When a transformer is filled with oil, a fitter opens this screw by hand to let air out of the bushing's cap, and shuts it when oil appears. Its hole starts at a 13 mm spot face and is tapped M6 for 12 mm, drilled 5 mm to a depth of 15 mm, and then continues as a 3 mm air way; a nylon washer, 12 x 6.4 x 1.6 mm, lies on the spot face. It should bleed within two turns without coming out, hold oil at 1 bar when shut and survive decades of weather; the need is 3,000 a year.

Air has to pass a screw that is still engaged, so a flat is milled along the thread 1.8 mm from the axis. That is below the thread root at about 2.4 mm, so the way stays open from end to end. The flat stops 1 mm short of the head, whose sealing face stays whole.

The shank is 12 mm long and reaches 10.4 mm into the hole, so the head seats before the tip meets the end of the thread. Two turns lift it 2 mm and leave over 8 mm in the hole.

It is turned from 303 stainless, which machines well and stands the weather. The 10 mm head presses on the washer inside the spot face and has a 1.5 mm slot for a screwdriver. A 4.6 mm neck, 2 mm long, lets the threading tool run out.

The part in build123d (millimetres):

```python
"""Vent screw."""

from build123d import *

VENT_D = 6
VENT_HEAD_D, VENT_HEAD_H, VENT_HEAD_ROUND, VENT_SLOT = 10, 4, 1, 1.5
VENT_L, VENT_NECK_D, VENT_NECK_L, VENT_FLAT, VENT_CHAMFER = 12, 4.6, 2, 1.8, 0.7


def outline(plane, *corners):
    """A face through the corners; a third number rounds that corner."""
    with BuildSketch() as sketch:
        with BuildLine():
            Polyline([c[:2] for c in corners], close=True)
        make_face()
        for u, v, radius in (c for c in corners if len(c) == 3):
            fillet(sketch.vertices().sort_by_distance((u, v))[0], radius)
    return plane * sketch.face()


r, neck, head = VENT_D / 2, VENT_NECK_D / 2, VENT_HEAD_D / 2
with BuildPart() as screw:
    revolve(outline(Plane.XZ, (0, -VENT_L), (r - VENT_CHAMFER, -VENT_L), (r, VENT_CHAMFER - VENT_L), (r, -VENT_NECK_L),
                    (neck, -VENT_NECK_L), (neck, 0), (head, 0), (head, VENT_HEAD_H, VENT_HEAD_ROUND), (0, VENT_HEAD_H)))
    with Locations((0, 0, VENT_HEAD_H)):
        Box(VENT_HEAD_D + 2, VENT_SLOT, 2 * VENT_SLOT, mode=Mode.SUBTRACT)
    with Locations((0, VENT_FLAT, -VENT_NECK_L / 2)):  # bleed flat
        Box(VENT_D, r, VENT_L, align=(Align.CENTER, Align.MIN, Align.MAX), mode=Mode.SUBTRACT)

result = screw.part
```
